- Shields the right rear corner of a robot's hull, where a membrane vent must be kept from direct jets and knocks but still breathe.
- Datum: hull centreline (x), height above ground (z), and the side plate's rear end face (y = 0, forward positive).
- Side plate end: x 165 to 173, tapped M4 at (169, 76).
- Rear panel: face at y = 14, tapped M4 at (95, 82). A loose round spacer, 8 across, can fill the gap.
- Vent on the panel at (125, 105), 6 high, its cap 16 across and its hexagon 17 across flats.
- The deck's edge overhangs at z 121.6. From there its underside rises forward at 55 degrees to z 140; toward the handle this overhang ends at x 88. A lifting handle ends at x 68 and needs room for fingers.
- Outdoors, mud and hosing; no load but knocks.
- 40 a year.

Two fixing points 14 mm apart in depth could call for a stepped part. With the spacer on the panel's screw, both points lie in one plane and a flat face is enough.

I cut it from 1.52 mm 5052 sheet and bend it once, with a 2 mm inside radius. The face covers x 86 to 173, flush with the side plate's outside. The flange at x 86 turns in toward the panel and closes the side next to the handle. The deck's underside rises to z 140 at the panel, so a flange that ended at z 121 like the face would leave a gap up to 19 mm high, and a jet that slants down from the handle's side would reach the vent. The flange therefore has a tab above z 121, from the end of the bend at y 2 to y 13.7. Its top rises with the deck from z 130 to 141.5 at y 10, and runs level from there. It stands 0.5 mm beside the deck's end at x 88 and overlaps it by at least 1.5 mm; that leaves only a sliver by the bend, 3 mm wide and up to 5 mm high. The flange stops 0.3 mm short of the panel; if it touched first, the face would not seat on the spacer.

Apart from the tab, the height runs from z 42 to 121, just under the deck's edge. The bottom stays open, so water drains and the vent breathes, with 8 mm of air over its cap. Two 4.5 mm holes take the M4 screws. Tumbling takes off the sharp edges before the powder coat.

The model, in build123d:

```python
"""Right corner cover. The brief's y = 0, the side plate's rear end face, lies at y = -264 here (TAIL_Y)."""

from build123d import *

THIN = 1.52
THIN_BEND = 2
CLEAR = {2: 2.4, 2.5: 2.9, 3: 3.4, 4: 4.5, 5: 5.5, 6: 6.6}
SIDES = (-1, 1)


def grid(xs, ys):
    return [(x, y) for x in xs for y in ys]


def both(size, middle=0):
    return (middle - size, middle + size)


HULL_X = 173
SIDE_T = 8
EDGE_X = HULL_X - SIDE_T / 2
TAIL_Y = -264
REAR_Y = -250
CORNER_Z = (42, 121)
CORNER_X = {-1: 112, 1: 86}  # inner edge of each corner cover
TAB_Y, TAB_Z = TAIL_Y + 10, (130, 141.5)  # the tab's top rises as far as TAB_Y, then runs level
CORNER_POSTS = [(side * (CORNER_X[side] + 9), 82) for side in SIDES]
END_SCREWS = grid(both(EDGE_X), [76])
BASE, CUT = (Align.CENTER, Align.CENTER, Align.MIN), Mode.SUBTRACT


def at_x(x):
    """Sketch plane with coordinates (y, z); it faces +x."""
    return Plane.YZ.offset(x)


def at_y(y):
    """Sketch plane with coordinates (x, z); it faces -y."""
    return Plane.XZ.offset(-y)


def at_z(z):
    return Plane.XY.offset(z)


def outline(corners, mode=Mode.ADD):
    """A polygon in the open sketch; a third number rounds that corner."""
    area = sum(a[0] * b[1] - b[0] * a[1] for a, b in zip(corners, [*corners[1:], corners[0]]))
    face = Face(Wire.make_polygon([c[:2] for c in (corners if area > 0 else corners[::-1])]))
    for x, y, radius in (c for c in corners if len(c) == 3 and c[2]):
        face = face.fillet_2d(radius, [face.vertices().sort_by_distance((x, y, 0))[0]])
    add(face, mode=mode)


def seats(plane, spots, way=1):
    """Places on a plane whose z is its normal, or with way -1 the opposite."""
    return [plane.location * Pos(*spot) * Rot(0 if way > 0 else 180, 0, 0) for spot in spots]


def posts(plane, spots, diameter, length, mode=Mode.ADD):
    """Cylinders that start on a plane; length counts along its normal."""
    with Locations(*seats(plane, spots, length)):
        Cylinder(diameter / 2, abs(length), align=BASE, mode=mode)


def holes(plane, spots, diameter, depth, sink=0):
    """Holes that start on a plane; sink is the diameter of a 90 degree countersink or lead-in."""
    posts(plane, spots, diameter, depth, CUT)
    if sink:
        with Locations(*seats(plane, spots, depth)):
            Cone(sink / 2, diameter / 2, (sink - diameter) / 2, align=BASE, mode=CUT)


def folded(line, thickness, radius):
    """Section of a bent sheet: one face follows the line, and the metal lies to its right."""
    points = [Vector(*p) for p in line]
    ways = [(b - a).normalized() for a, b in zip(points, points[1:])]
    near, far = [], []
    for point, before, after in zip(points, [ways[0], *ways], [*ways, ways[-1]]):
        turn, mean = before.cross(after).Z, before + after
        other = point + Vector(mean.Y, -mean.X) * (thickness / (1 + before.dot(after)))
        radii = (0, 0) if abs(turn) < 1e-6 else (radius, radius + thickness) if turn > 0 else (radius + thickness, radius)
        near.append((point.X, point.Y, radii[0]))
        far.append((other.X, other.Y, radii[1]))
    return near + far[::-1]


def corner_line(side):
    return [(side * HULL_X, TAIL_Y - THIN), (side * CORNER_X[side], TAIL_Y - THIN), (side * CORNER_X[side], REAR_Y - 0.3)][::side]


side = 1

with BuildPart() as cover:
    with BuildSketch(at_z(CORNER_Z[0])):
        outline(folded(corner_line(side), THIN, THIN_BEND))
    extrude(amount=CORNER_Z[1] - CORNER_Z[0])
    with BuildSketch(at_x(side * CORNER_X[side])):  # a tab on the flange shuts the gap beside the deck's end
        outline([(TAIL_Y + THIN_BEND, CORNER_Z[1]), (REAR_Y - 0.3, CORNER_Z[1]), (REAR_Y - 0.3, TAB_Z[1]), (TAB_Y, TAB_Z[1]),
                 (TAIL_Y + THIN_BEND, TAB_Z[0])])
    extrude(amount=side * THIN)
    holes(at_y(TAIL_Y), [END_SCREWS[side > 0], CORNER_POSTS[side > 0]], CLEAR[4], THIN)

result = cover.part
```
